We need a removable cover for the opening through which a robot's swing motor is lifted out. Take the opening's centre as datum. It measures 138 mm in x and 168 mm in y, in an iron deck with a flat seat of 155 × 210 mm round it; a soft gasket lies between. A fork stands on the deck 86 mm away on the −x side, and a cable gland beside it reaches to 79.3 mm with the corners of its hexagon.

The room below holds clean air at a few millibar, which must not leak into the booth's solvent vapour.

The cover also carries an end stop: a rubber buffer 40 mm across with an M8 stud, 10 mm long, at (−40, 75). A crank can land on it with 9.5 kN. Paint mist settles on everything here. 300 a year.

The buffer's blow sets the thickness; the air pressure hardly counts. The buffer's centre is 9 mm inside the opening's edge, so the plate bends over a short lever: 9.5 kN × 9 mm is about 86 N m. On a strip 100 mm wide and 8 mm thick that gives some 80 MPa, which S355 bears easily. The same 8 mm takes the M8 thread for the stud directly, without a nut that could drop onto the motor. The thread goes right through into the clean air, so the stud is set with threadlocker, which fills the thread and seals it.

The lid is a flat laser-cut plate of 156 × 210 mm with 8 mm corners, tapped once and painted. It stays 8 mm clear of the fork, but only 1.3 mm clear of the gland's corners, so it can't grow on that side. Four 9 mm holes at (±68, ±95) lie beyond the opening's short ends, with 6.5 mm of gasket left between hole and opening.

The part in build123d (millimetres):

```python
"""Roof lid."""

from build123d import *

UP = Rot(0, 0, 0)
BELOW = (Align.CENTER, Align.CENTER, Align.MAX)


def grid(us, vs):
    return [(u, v) for u in us for v in vs]


def both(v):
    return (-v, v)


def spots(frame, points, z=0):
    """Places on a face; z points out of it, as a screw's head does."""
    return [frame * Pos(u, v, z) for u, v in points]


ROOF_LID = (156, 210)
ROOF_PLATE = 8
ROOF_HOLES, CRANK_BUFFER = grid(both(68), both(95)), (-40, 75)


def drill(places, d, depth):
    with Locations(*places):
        Cylinder(d / 2, depth, align=BELOW, mode=Mode.SUBTRACT)


def oblong(us, vs, radius, at=UP):
    with BuildSketch() as sketch:
        with Locations((sum(us) / 2, sum(vs) / 2)):
            RectangleRounded(abs(us[1] - us[0]), abs(vs[1] - vs[0]), radius)
    return at * sketch.sketch


def panel(size, radius, at=UP):
    return oblong(both(size[0] / 2), both(size[1] / 2), radius, at)


with BuildPart() as lid:
    extrude(panel(ROOF_LID, 8), ROOF_PLATE)
    drill(spots(UP, ROOF_HOLES, ROOF_PLATE), 9, ROOF_PLATE)
    drill(spots(UP, [CRANK_BUFFER], ROOF_PLATE), 8, ROOF_PLATE)

result = lid.part
```
